Under a toy quadcopter's flat belly, this housing carries a 1.5 W video board and the power switch; 100,000 a year. From the belly's centre, with y to the tail and z up, it meets dowels 1.6 mm across and 1.4 mm long at (12.3, 18.9) and (−12.3, −10.9), four 1.4 mm screws from below at (±12.3, −7.4) and (±12.3, 22.8), and a camera fork 30 mm wide whose back is at y −13.6. The video board, 24 × 22 mm with corners of 1 mm radius, spans y −4.7 to 17.3 with its underside at z −4.3 and screws at (±9.2, 13.7); below it hang a 20 × 14 mm heat sink centred at y 2.4 and reaching z −11.3, and a 5 mm lens at (0, 13.7), while the 16 × 8.2 × 0.8 mm switch board stands with its rear face at y 20.9 and its button, on a 3.4 mm stem, leaves at z −4.15 through the rear at y 28.

Heat decides the floor. The sink reaches below any shallow box, so I let it stand through a window with 0.6 mm all round, and keep the box only 9.5 mm deep. Three notches in each side's rim, 4 × 2.6 mm, let warm air out at the top.

The box is moulded in ABS with 1.2 mm walls. If the blocks that hold the switch board's slots ran solid to the side walls, they would be 3.4 mm thick and leave sink marks in the floor and sides, so each block ends at x ±9, about 0.9 mm beyond the slot's end. The two dowel posts are 3.5 mm across, and holes only 4.8 mm deep would leave them solid below, so their holes run down to the floor, 8.3 mm deep. The front is left open, because the fork closes it.

The boards go in from above. The video board rests on two screw posts and two side ledges. The switch board slides into slots, with a rib behind the switch to take the finger's push. The button's slot is open to the rim, so a one-piece button drops in and is trapped when the box meets the belly.

Screw heads sit in wells 3 mm across. The dowel holes are 1.7 mm, so the dowels locate the box and the screws only clamp it. A 5.4 mm hole clears the lens.

The model, in FreeCAD:

```python
"""Belly box. Heights count from the ground, so the belly lies at z 34.5; x and y are the brief's."""

import math
import FreeCAD as App
import Part
from FreeCAD import Vector

WALL = 1.2
RIB = 0.9
DRAFT, RIB_DRAFT = 1, 0.6
SMALL_PILOT = 1.1
SMALL_CLEAR = 1.6
SMALL_BOSS = 3.0
SMALL_WELL = 3.0
SMALL_BOARD_T = 0.8
BOX_W, BOX_REAR, BOX_FOOT, BOX_CORNER, BOX_EDGE = 30, 28, 25, 2.5, 1.6
BELLY_Z = 34.5
BOX_SCREWS = [(sx * 12.3, y) for sx in (1, -1) for y in (-7.4, 22.8)]
BUTTON_STEM = 3.4
BUTTON_PLAY = 0.25
SWITCH_H = 4.3
KEY_BOARD_W = 16
BOX_DOWELS = ((12.3, 18.9), (-12.3, -10.9))
DOWEL_D = 1.6
DOWEL_PLAY = 0.1
VIDEO_Z = 30.2
FLOW_Y = 13.7
FLOW_D = 5
VIDEO_SCREWS, VIDEO_REST = ((-9.2, FLOW_Y), (9.2, FLOW_Y)), (10.9, -3.3)
SINK_W = 20
SINK_L = 14
SINK_Y = 2.4
SINK_GAP = 0.6
VENT_Y, VENT_L, VENT_H = (0, 6, 12), 4, 2.6  # outlets in both sides, above the video board
BUTTON_Z = (BOX_FOOT + WALL + BELLY_Z) / 2
BUTTON_NECK = 2 * WALL + 0.15  # flange, wall and the wall's draft
KEY_BOARD_Y = BOX_REAR - BUTTON_NECK - BUTTON_PLAY - SWITCH_H
TILT_Y = -19.5
FORK_R = 5.9
BOX_FRONT = TILT_Y + FORK_R + 0.1


def peg(x, y, root, tip, d, draft=DRAFT):
    """A drafted boss or core pin up along z, d across at its tip."""
    base = Vector(x, y, root)
    if not draft:
        return Part.makeCylinder(d / 2, tip - root, base)
    cone = Part.makeCone(d / 2 + (tip - root) * math.tan(math.radians(draft)), d / 2, tip - root, base)
    if x < 0:
        cone.rotate(base, Vector(0, 0, 1), 180)  # the seam faces the side wall
    return cone


def outline(xs, ys, z, inset=0, corner=0):
    """A rectangle at height z, inset from xs and ys, with round corners if corner is given."""
    x1, x2 = min(xs) + inset, max(xs) - inset
    y1, y2 = min(ys) + inset, max(ys) - inset
    if not corner:
        points = [Vector(x1, y1, z), Vector(x2, y1, z), Vector(x2, y2, z), Vector(x1, y2, z)]
        return Part.makePolygon(points + points[:1])
    r = corner - inset
    up = Vector(0, 0, 1)
    return Part.Wire([
        Part.makeLine(Vector(x1 + r, y1, z), Vector(x2 - r, y1, z)),
        Part.makeCircle(r, Vector(x2 - r, y1 + r, z), up, 270, 360),
        Part.makeLine(Vector(x2, y1 + r, z), Vector(x2, y2 - r, z)),
        Part.makeCircle(r, Vector(x2 - r, y2 - r, z), up, 0, 90),
        Part.makeLine(Vector(x2 - r, y2, z), Vector(x1 + r, y2, z)),
        Part.makeCircle(r, Vector(x1 + r, y2 - r, z), up, 90, 180),
        Part.makeLine(Vector(x1, y2 - r, z), Vector(x1, y1 + r, z)),
        Part.makeCircle(r, Vector(x1 + r, y1 + r, z), up, 180, 270),
    ])


def block(xs, ys, root, tip, draft=RIB_DRAFT, corner=0):
    """A drafted rib, pad or pocket along z, which spans xs and ys at its root."""
    profile = outline(xs, ys, root, 0, corner)
    if not draft:
        return Part.Face(profile).extrude(Vector(0, 0, tip - root))
    inset = abs(tip - root) * math.tan(math.radians(draft))
    return Part.makeLoft([profile, outline(xs, ys, tip, inset, corner)], True, True)


def about(middle, width):
    return middle - width / 2, middle + width / 2


def tub(xs, ys, rim, floor, corner, edge):
    """A drafted, round-edged body from its rim to its floor."""
    solid = block(xs, ys, rim, floor, DRAFT, corner)
    return solid.makeFillet(edge, [e for e in solid.Edges if abs(e.CenterOfMass.z - floor) < 0.001])


def box_body(inset):
    return tub(about(0, BOX_W - 2 * inset), (BOX_FRONT - 5 - inset, BOX_REAR - inset), BELLY_Z, BOX_FOOT + inset, BOX_CORNER - inset, BOX_EDGE - inset)


def box_wells():
    return [peg(x, y, BOX_FOOT, BELLY_Z - WALL, SMALL_WELL, RIB_DRAFT) for x, y in BOX_SCREWS]


def box_opening():
    """The fork closes the box's front."""
    return block(about(0, 2 * BOX_W), (BOX_FRONT - 10, BOX_FRONT), BELLY_Z, BOX_FOOT, -RIB_DRAFT)


def box_vents():
    """Notches in the rim, through which warm air leaves."""
    return [block((s * (BOX_W / 2 - 2 * WALL), s * (BOX_W / 2 + 1)), about(y, VENT_L), BELLY_Z, BELLY_Z - VENT_H, DRAFT) for s in (1, -1) for y in VENT_Y]


def button_notch():
    r = BUTTON_STEM / 2 + 0.15
    y = BOX_REAR - 1.5 * WALL
    left, right = Vector(-r, y, BUTTON_Z), Vector(r, y, BUTTON_Z)
    arc = Part.Arc(left, Vector(0, y, BUTTON_Z - r), right).toShape()
    sides = Part.makePolygon([right, Vector(r + 0.1, y, BELLY_Z), Vector(-r - 0.1, y, BELLY_Z), left])
    return Part.Face(Part.Wire([arc] + sides.Edges)).extrude(Vector(0, 3 * WALL, 0))


def make_belly_box():
    low, slot_top = BOX_FOOT + WALL / 2, BUTTON_Z + 1.5
    back = KEY_BOARD_Y - SMALL_BOARD_T

    inside = [peg(x, y, low, BELLY_Z, SMALL_WELL + 2 * RIB, RIB_DRAFT) for x, y in BOX_SCREWS]
    inside += [peg(x, y, low, VIDEO_Z, SMALL_BOSS) for x, y in VIDEO_SCREWS]
    inside += [block((s * VIDEO_REST[0], s * BOX_W / 2), about(VIDEO_REST[1], WALL), low, VIDEO_Z) for s in (1, -1)]
    inside += [peg(x, y, low, BELLY_Z, DOWEL_D + 2 * RIB, RIB_DRAFT) for x, y in BOX_DOWELS]
    # slots for the key board, in blocks that end short of the side walls, and a rib behind the switch
    inside += [block((s * (KEY_BOARD_W / 2 - 0.9), s * (KEY_BOARD_W / 2 + 1)), (back - WALL - 0.1, KEY_BOARD_Y + WALL + 0.1), low, slot_top) for s in (1, -1)]
    inside.append(block(about(0, 5), (back - WALL - 0.1, back), low, slot_top))
    inside = inside[0].multiFuse(inside[1:]).common(box_body(WALL / 2))

    box = box_body(0).cut(box_body(WALL))
    box = box.fuse(inside).removeSplitter()
    box = box.cut(block(about(0, KEY_BOARD_W + 0.1), (back - 0.03, KEY_BOARD_Y + 0.03), BOX_FOOT + WALL, BELLY_Z, -RIB_DRAFT))
    box = box.cut([box_opening(), button_notch(), *box_vents()])
    # windows for heat sink and flow camera, holes for screws and dowels; the dowels' run to the floor, so that their posts are not solid
    box = box.cut([block(about(0, SINK_W + 2 * SINK_GAP), about(SINK_Y, SINK_L + 2 * SINK_GAP), BOX_FOOT, BOX_FOOT + WALL, 0, SINK_GAP),
                   peg(0, FLOW_Y, BOX_FOOT, low + WALL, FLOW_D + 0.4, 0)])
    box = box.cut([*box_wells(), *[peg(x, y, BOX_FOOT, BELLY_Z, SMALL_CLEAR, 0) for x, y in BOX_SCREWS],
                   *[peg(x, y, BOX_FOOT, VIDEO_Z, SMALL_PILOT, 0) for x, y in VIDEO_SCREWS],
                   *[peg(x, y, BOX_FOOT + WALL, BELLY_Z, DOWEL_D + DOWEL_PLAY, 0) for x, y in BOX_DOWELS]])
    return box.removeSplitter()


result = make_belly_box()
Part.show(result)
```
